Boxes are pushed on and off this surface, the load deck of a delivery robot that carries 300 kg. Positions (x, y) are from the deck's middle, forward negative.

- Loads: boxes of 600 × 400 mm, or four feet of 736 N each anywhere. Nothing may stand proud behind the mast.
- Support from below: ribs along y = ±59 and x = ±165, and a rim round the edge, all of steel.
- Four post heads at (±200, ±150), each held by four M5 screws from above on 36 × 27 mm. An M8 screw with a 13 mm head must pass down through each middle.
- Mast, 212 × 28 mm, at x = −311. Two steel tongues, 16 × 30 mm, pass up at (−313, ±59). Cable bushings: 20 mm hole at (−311, 0), 6 mm at (−311, ±100).
- It stays inside the base's outline, 720 × 472 mm.
- Yearly need: 500.

Flush screws decide the thickness. An M5 countersink 11.2 mm across is 2.85 mm deep, so 3 mm sheet would have a knife edge under each head. With 5 mm, 2.15 mm of straight hole remains.

Strength follows easily. The widest gap, from rib to rim, is about 162 mm. A foot of 736 N at its middle, on a strip 100 mm wide, gives 72 MPa, well within S235. Mild steel also welds to ribs and rim and stands up to dragged boxes.

The plate is laser cut, 658 × 452 mm with bowed sides, and its upper edge is milled to a 3 mm radius so that hands and boxes don't catch. The middle hole at each post is 14 mm, for the M8 head. The tongue slots have 0.3 mm of play for welding. Three further holes and four small notches complete the outline.

The part in FreeCAD (millimetres):

```python
"""Deck plate."""

import math
import FreeCAD as App
import Part
from FreeCAD import Vector

SIDES = (-1, 1)  # left, right; or front, rear
CLEAR = {3: 3.4, 4: 4.5, 5: 5.5, 6: 6.6, 8: 9, 10: 11}
SINK = 2.24  # countersink across, in screw diameters, ISO 10642
POST_X = 200
POST_Y = 150
POSTS = [(i * POST_X, j * POST_Y) for i in SIDES for j in SIDES]
DECK_PLAN = (658, 452, 66, 14, 12, 0)
DECK_T = 5
DECK_EDGE = 3
DECK_SCREWS = (36, 27)
DECK_HOLES = [(-POST_X, 0, 12), (71, -187, 18), (71, 187, 18)] + [(x, y, 14) for x, y in POSTS]
DECK_NOTCH = (8, 3)  # where the ends run into the corners
SLOT_PLAY = 0.3
MAST_X = -311
MAST_T = 28
SHELF_Y = 59
MAST_WALL = 3
STRIP_T = 5
TONGUE = (16, 30)
TONGUE_X = MAST_X + MAST_T / 2 - MAST_WALL - STRIP_T - TONGUE[0] / 2
LIGHT_LEAD_Y, LIGHT_LEAD_HOLE, MAST_LEAD_HOLE = 100, 6, 20  # the middle cable's plug passes the bushing in the 20 mm hole


def grid(x, y, dx, dy):
    """The four corners of a dx by dy pattern about x, y."""
    return [(x + i * dx / 2, y + j * dy / 2) for i in SIDES for j in SIDES]


DECK_SCREW_PLACES = [p for x, y in POSTS for p in grid(x, y, *DECK_SCREWS)]


def plan_arcs(length, width, corner, side_bow, end_bow, flat):
    """Centres and radii of a bowed plan's quarter: end, corner and side, each tangent to the next."""
    side_r, end_r = (length / 2 - end_bow) ** 2 / (2 * side_bow), (width / 2 - side_bow - flat) ** 2 / (2 * end_bow)
    side, end = Vector(0, width / 2 - side_r, 0), Vector(length / 2 - end_r, flat, 0)
    apart, way = (end - side).Length, (end - side).normalize()
    along = ((side_r - corner) ** 2 - (end_r - corner) ** 2 + apart**2) / (2 * apart)
    across = math.sqrt((side_r - corner) ** 2 - along**2)
    return (end, end_r), (side + way * along - Vector(-way.y, way.x, 0) * across, corner), (side, side_r)


def arc(start, stop, centre):
    """The shorter arc from start to stop about centre."""
    out = ((start + stop) * 0.5 - centre).normalize()
    return Part.Arc(start, centre + out * (start - centre).Length, stop).toShape()


def flip(v):
    """The point mirrored left to right."""
    return Vector(-v.x, v.y, 0)


def plan(sizes):
    """The deck's outline seen from above."""
    (end, end_r), (middle, corner), (side, side_r) = plan_arcs(*sizes)
    a = end + Vector(end_r, 0, 0)
    b = end + (middle - end).normalize() * end_r
    c = side + (middle - side).normalize() * side_r
    edges = []
    for i in SIDES:
        if a.y:
            edges.append(arc(flip(b) * -i, flip(a) * -i, flip(end) * -i))
            edges.append(Part.LineSegment(flip(a) * -i, a * i).toShape())
            edges.append(arc(a * i, b * i, end * i))
        else:
            edges.append(arc(flip(b) * -i, b * i, end * i))
        edges.append(arc(b * i, c * i, middle * i))
        edges.append(arc(c * i, flip(c) * i, side * i))
        edges.append(arc(flip(c) * i, flip(b) * i, flip(middle) * i))
    return Part.Face(Part.Wire(edges))


def deck_notches():
    (end, end_r), (middle, _), _ = plan_arcs(*DECK_PLAN)
    out = (middle - end).normalize()
    place, angle = end + out * end_r, math.degrees(math.atan2(out.y, out.x))
    notch = Part.makeBox(2 * DECK_NOTCH[1], DECK_NOTCH[0], DECK_T, Vector(-DECK_NOTCH[1], -DECK_NOTCH[0] / 2, 0))
    return [
        notch.rotated(Vector(0, 0, 0), Vector(0, 0, 1), i * j * angle).translated(Vector(i * place.x, j * place.y, 0))
        for i in SIDES
        for j in SIDES
    ]


def deck_blank():
    """The deck plate with its holes."""
    blank = plan(DECK_PLAN).extrude(Vector(0, 0, DECK_T))
    cuts = []
    for x, y, d in DECK_HOLES + [(MAST_X, 0, MAST_LEAD_HOLE)] + [(MAST_X, j * LIGHT_LEAD_Y, LIGHT_LEAD_HOLE) for j in SIDES] + [(*p, CLEAR[5]) for p in DECK_SCREW_PLACES]:
        cuts.append(Part.makeCylinder(d / 2, DECK_T, Vector(x, y, 0)))
    length, width = TONGUE[0] + SLOT_PLAY, TONGUE[1] + SLOT_PLAY
    for j in SIDES:
        cuts.append(Part.makeBox(length, width, DECK_T, Vector(TONGUE_X - length / 2, j * SHELF_Y - width / 2, 0)))
    return blank.cut(cuts)


plate = deck_blank()
top = max(plate.Faces, key=lambda f: f.CenterOfMass.z)
plate = plate.makeFillet(DECK_EDGE, top.OuterWire.Edges)
plate = plate.cut(deck_notches())
sink_r = SINK * 2.5
plate = plate.cut([Part.makeCone(0, sink_r, sink_r, Vector(x, y, DECK_T - sink_r)) for x, y in DECK_SCREW_PLACES])

result = plate
Part.show(result)
```
